Please design the plate that closes the rear window of a welding robot's base housing and carries its electrical connections. Datum: the window's centre, x to the right as seen from inside, y up.

- Housing: flat face 190 wide and 200 high, window 150 x 140. M5 threads at (±84, ±78) and (±84, 0).
- Industrial connector of size 24B, from outside, centred at (0, -45): cut-out 112 x 35, four M4 screws on 130 x 32.
- Conduit fitting M32 x 1.5 at (-50, 40). Its thread is 10 long, and a 5 mm lock nut goes on inside. It carries a free-standing cable loop.
- Circuit board inside, centred at (33, 35), on four M3 standoffs on 62 x 36.

The connector is plugged by hand. Expect dust and spatter. The wiring must come away with the plate. We need 200 a year.

All connections sit on one flat plate, so the wired panel can be tested on the bench and then screwed on. It is laser-cut from S235; the threads are cut afterwards in a jig.

At 182 x 170 mm it overlaps the window by 16 mm at the sides and 15 mm above and below. That leaves 7 mm from the centres of the outer screws to the edge.

Thickness is 4 mm. The conduit fitting's 10 mm thread then leaves 6 mm inside, enough for its 5 mm nut. The same 4 mm gives the connector's M4 screws almost six pitches of thread, so no loose nuts are needed behind them. Fitting and standoffs are threaded into the plate too.

The 112 x 35 cut-out lies low, with fitting and board side by side above it. The six fixing holes are 5.5 mm, for M5 with some play. The corners are rounded to 6 mm.

The part in build123d (millimetres):

```python
"""Connector panel. Its inner face is on top."""

from build123d import *

def corners(along, across, x=0, y=0):
    return [(x + i * along / 2, y + j * across / 2) for i, j in ((-1, -1), (1, -1), (1, 1), (-1, 1))]


CLEAR = {3: 3.4, 4: 4.5, 5: 5.5, 6: 6.6, 8: 9, 10: 11, 12: 13.5, 14: 15.5}
GLAND_THREAD = 32
PANEL_W = 182
PANEL_H = 170
PANEL_T = 4
PANEL_SCREWS = corners(168, 156) + [(-84, 0), (84, 0)]
SOCKET_AT, SOCKET_CUTOUT = (0, -45), (112, 35)  # industrial connector, size 24B
SOCKET_SCREWS = corners(130, 32, *SOCKET_AT)
PANEL_GLAND, PANEL_BOARD = (-50, 40), (33, 35)
BOARD_SCREWS = corners(62, 36)
UP = (0, 0, 1)
ON = (Align.CENTER, Align.CENTER, Align.MIN)


def level(points, z):
    return [(x, y, z) for x, y in points]


def around(points, x, y):
    return [(x + u, y + v) for u, v in points]


def mouths(points, way):
    return Locations(*[Plane(p, z_dir=way).location for p in points])


def drilled(points, way, d, depth):
    with mouths(points, way):
        Cylinder(d / 2, depth, align=ON, mode=Mode.SUBTRACT)


with BuildPart() as part:
    with BuildSketch():
        RectangleRounded(PANEL_W, PANEL_H, 6)
        with Locations(SOCKET_AT):
            RectangleRounded(*SOCKET_CUTOUT, 2, mode=Mode.SUBTRACT)
        with Locations(*PANEL_SCREWS):
            Circle(CLEAR[5] / 2, mode=Mode.SUBTRACT)
    extrude(amount=PANEL_T)
    drilled(level(SOCKET_SCREWS, 0), UP, 4, PANEL_T)
    drilled(level(around(BOARD_SCREWS, *PANEL_BOARD), 0), UP, 3, PANEL_T)
    drilled(level([PANEL_GLAND], 0), UP, GLAND_THREAD, PANEL_T)

result = part.part
```
